The back of a slide stainer, 1,090 mm wide, is shut by one removable, earthed panel that carries the services. At (y from the left side, z from the bench), in mm, these are an 80 mm exhaust fan with screws 71.5 apart at (260, 240), a valve whose G3/4 thread passes out at (300, 98) with screws 45 apart, a fixed 28 mm drain pipe at (73, 62), a snap-in mains inlet, 27 x 47 with 1.6 mm clip grooves, at (1,010, 80), and a 60 x 44 heater that draws room air at (741, 124). Flanges of base, tub and shelf back the panel at z = 25, 178 and 303; side panels, which step 15 mm inward below z = 121, and a roof cover ending at z = 447 lap over its edges and are screwed to it, and a console on the right needs closing up to z = 502; we build 400 a year for laboratories.

Three flanges already back this panel, so it needs no folds: it is a flat 1.5 mm steel sheet, laser cut, brushed and powder coated, held by nine M4 screws. The inlet's 1.6 mm grooves fit the bare sheet, but powder adds about 0.07 mm a side, and 1.5 + 2 x 0.07 = 1.64 mm is too thick for its clips. So the inside is masked for 5 mm round the inlet's opening, which leaves 1.57 mm. Steel also takes an earth lug, on a 4.5 mm hole near the inlet. Powder insulates, so a 12 mm circle round this hole is masked too, on the inside, where the lug sits.

The fan blows through eight slots 6 mm wide instead of one round hole, which keeps fingers from the blades. They leave about 2 x (71 + 67 + 58 + 41) x 6 = 2,800 mm² open. Six slots of 62 x 5 mm feed the heater.

The drain's hole is 31 mm, so the panel comes off over the fixed pipe with 1.5 mm all round. The valve's is 28 mm, for a 26.4 mm thread.

Side panels and roof cover are screwed on from behind. A thread in 1.5 mm sheet would have only three turns of M3, so seven holes of 4.2 mm take clinch nuts. The outline steps inward at z = 125 with the side panels and rises to 502 behind the console.

CAD program (CadQuery, mm):

```python
"""Rear panel."""

import cadquery as cq

PANEL_T = 1.5
WIDTH = 1090
REAR_X = 1.5
LEFT_OUT = 30
PITCH, STATIONS = 56, 13
STATION_Y = [70 + PITCH * k for k in range(STATIONS)]
LOAD_Y = STATION_Y[-1]
VALVE_Y = 300
FEED_Z = 98
DRAIN_Y = 73
DRAIN_Z = 62
DRAIN_D = 28
FAN_AT = (260, 240)
INLET_AT = (1010, 80)
FAN_HOLES = [(x, y) for x in (-35.75, 35.75) for y in (-35.75, 35.75)]
HEATER_AT = (LOAD_Y - 1, 124)
CLEARANCE = 4.5  # M4
CLINCH_HOLE = 4.2  # M3

# Screw places, as (y, z)
CLEARANCE_AT = [
    (1050, 50),  # earth
    *[(VALVE_Y + y, FEED_Z) for y in (-22.5, 22.5)],
    *[(FAN_AT[0] + y, FAN_AT[1] + z) for y, z in FAN_HOLES],
    *[(y, z) for z in (25, 178, 303) for y in (90, 500, 900)],  # base, tub and shelf
]
CLINCH_AT = [
    *[(y, 455) for y in (90, 500, 900)],  # top cover
    *[(y, z) for y in (13, WIDTH - 13) for z in (190, 410)],  # side panels
]

half = [(17.5, 17), (17.5, 125), (4, 125), (4, 429)]
top = [(1078, 429), (1078, 502), (961, 502), (961, 438), (956, 438), (956, 464), (LEFT_OUT + 1, 464), (LEFT_OUT + 1, 429)]

piece = (
    cq.Workplane("YZ", origin=(REAR_X, 0, 0))
    .polyline([*[(WIDTH - y, z) for y, z in half], *top, *half[::-1]])
    .close()
    .extrude(PANEL_T)
    .edges("|X and >Z")
    .fillet(10)
)

piece = piece.pushPoints([(DRAIN_Y, DRAIN_Z)]).circle((DRAIN_D + 3) / 2).cutBlind(PANEL_T)
piece = piece.pushPoints([(VALVE_Y, FEED_Z)]).circle(28 / 2).cutBlind(PANEL_T)

for k, long in enumerate((71, 67, 58, 41)):
    spots = [(FAN_AT[0], FAN_AT[1] + way * (4 + 8 * k)) for way in (-1, 1)]
    piece = piece.pushPoints(spots).slot2D(long, 6).cutBlind(PANEL_T)

# room air for the heater
spots = [(HEATER_AT[0], HEATER_AT[1] + 8 * (k - 2.5)) for k in range(6)]
piece = piece.pushPoints(spots).slot2D(62, 5).cutBlind(PANEL_T)

piece = piece.pushPoints([INLET_AT]).rect(2 * 13.6, 2 * 23.6).cutBlind(PANEL_T)

piece = piece.pushPoints(CLEARANCE_AT).circle(CLEARANCE / 2).cutBlind(PANEL_T)
piece = piece.pushPoints(CLINCH_AT).circle(CLINCH_HOLE / 2).cutBlind(PANEL_T)

result = piece
```
